- The round wall of a cover over a rail drive's motor.
- Datum: the drum's axis, which lies level.
- Two end discs, 311 across, close it; their inner faces are 490 apart. The disc at the gearbox's end has a window, 140 wide and 254 high, for the motor and its cables.
- The motor inside is 130 square with rounded corners. Its axis lies 55 below the drum's, so its lower corners reach out to radius 132.
- Below, a saddle of 3 mm stainless sheet carries it along 418 mm, on two edges 102 to each side of the axis and 113 below it.
- Load: its own weight, and a fitter's hand or knee.
- Spilt sealant is wiped off with solvent, often.
- 300 a year.

Solvent wiping rules out paint, so the wall is bare 304 sheet, which is passivated after welding. A cylinder is stiff even when thin; 1.52 mm stands up to a knee and still welds well to the thicker discs and saddle.

The outside is 305 mm. That leaves 3 mm of each 311 disc standing proud all round, a ledge for a fillet weld that needs no edge preparation. It also puts the outside on the saddle's edges, since 102 and 113 mm make a radius of about 152. Inside, the radius of 151 clears the motor's corners by 19 mm.

The blank is a plain rectangle, 490 by about 953 mm, laser-cut, rolled and welded along one seam. It has no holes, so nothing has to be lined up as it is rolled.

CAD program (build123d, mm):

```python
"""Drum shell. Its axis, level in use, stands upright here along z; z = 0 is the end away from the gearbox."""

from functools import cache
from build123d import *

DRUM_D = 305
DRUM_X = (-295, 195)
DRUM_T = 1.52
Z = Vector(0, 0, 1)
HERE = Location()


def spot(at, *point):
    return (at * Pos(*point)).position


def way(at, direction=Z):
    return spot(at, *direction) - at.position


def outline(points):
    """A sketch through the points; a third number rounds that corner."""
    with BuildSketch() as sketch:
        Polygon(*(p[:2] for p in points), align=None)
        for p in points:
            if len(p) > 2:
                fillet(sketch.vertices().sort_by_distance((*p[:2], 0))[0], p[2])
    return sketch.sketch


def turned(profile, at=HERE, mode=Mode.ADD):
    """Revolves points (radius, z) about the frame's z."""
    return revolve(at * (Plane.XZ * outline(profile)), Axis(at.position, way(at)), mode=mode)


def steps(z0, *lands, bore=0):
    """The profile of a stepped shaft from z0: (diameter, to z) for each land."""
    starts = [z0, *(z for _, z in lands)]
    return [(bore / 2, z0), *(p for (d, z), a in zip(lands, starts) for p in ((d / 2, a), (d / 2, z))), (bore / 2, starts[-1])]


DRUM_L = DRUM_X[1] - DRUM_X[0]


@cache
def make_drum_shell():
    with BuildPart() as part:
        turned(steps(0, (DRUM_D, DRUM_L), bore=DRUM_D - 2 * DRUM_T))
    return part.part


result = make_drum_shell()
```
